- Carries a pneumatic cylinder on the bonnet of a valve. Datum: the bonnet's top face and the stem's axis.
- Bonnet: 41 by 68 mm, with M4 threads at ±15, ±15 mm.
- Bellows ring on the bonnet: a 29.95 mm pilot, 2.5 mm high, gives the centre.
- Cylinder housing: 64 mm square, foot at 7 mm. A spigot 52.95 mm outside, 40 mm inside and 1 mm high reaches down from it.
- Four tie rods at ±26.5, ±26.5 mm end in M5 studs that reach down to 0.5 mm. Each pulls with about 1 kN.
- Closing springs lift the whole drive off the bonnet with 535 N.
- Room: 80 mm square.
- Air side, up to 200 °C.
- 500 a year.

The housing stands right over the screws into the bonnet, so their heads have to disappear. The plate takes countersunk M4 screws, in seats 9.2 mm wide, on the floor of a recess 53 mm across. That recess also centres the housing by its spigot. It is 1.2 mm deep for a spigot of 1 mm, so the spigot never rests on a screw head.

A 30 mm hole fits the bellows ring's pilot, which puts cylinder and stem on one axis.

The plate is milled from 304, 65 mm square with cut corners. The tie rods screw straight into it: M5 through the full 7 mm, with 6.5 mm engaged, where aluminium threads would be softer after baking. The 535 N from the springs puts only 134 N on each M4 screw.

The part in CadQuery (millimetres):

```python
"""Base plate."""

import cadquery as cq

CLEARANCE = {2: 2.4, 3: 3.4, 4: 4.5, 5: 5.5}
PILOT_D = 30
PLATE_W = 65
PLATE_CORNER = 4
BASE_T = 7
BASE_SCREWS = [(x, y) for x in (-15, 15) for y in (-15, 15)]
SPIGOT_D = 53
RECESS_H = 1.2
SINK_D = 9.2
TIE_AT = 26.5
TIES = [(x, y) for x in (-TIE_AT, TIE_AT) for y in (-TIE_AT, TIE_AT)]

result = (
    cq.Workplane("XY")
    .box(PLATE_W, PLATE_W, BASE_T, centered=(True, True, False))
    .edges("|Z")
    .chamfer(PLATE_CORNER)
    .faces(">Z")
    .workplane()
    .hole(PILOT_D)
    .pushPoints(TIES)
    .hole(5)
    .faces(">Z")
    .workplane()
    .circle(SPIGOT_D / 2)
    .cutBlind(-RECESS_H)
    .faces(">Z")
    .workplane(offset=-RECESS_H)
    .pushPoints(BASE_SCREWS)
    .cskHole(CLEARANCE[4], SINK_D, 90)
)
```
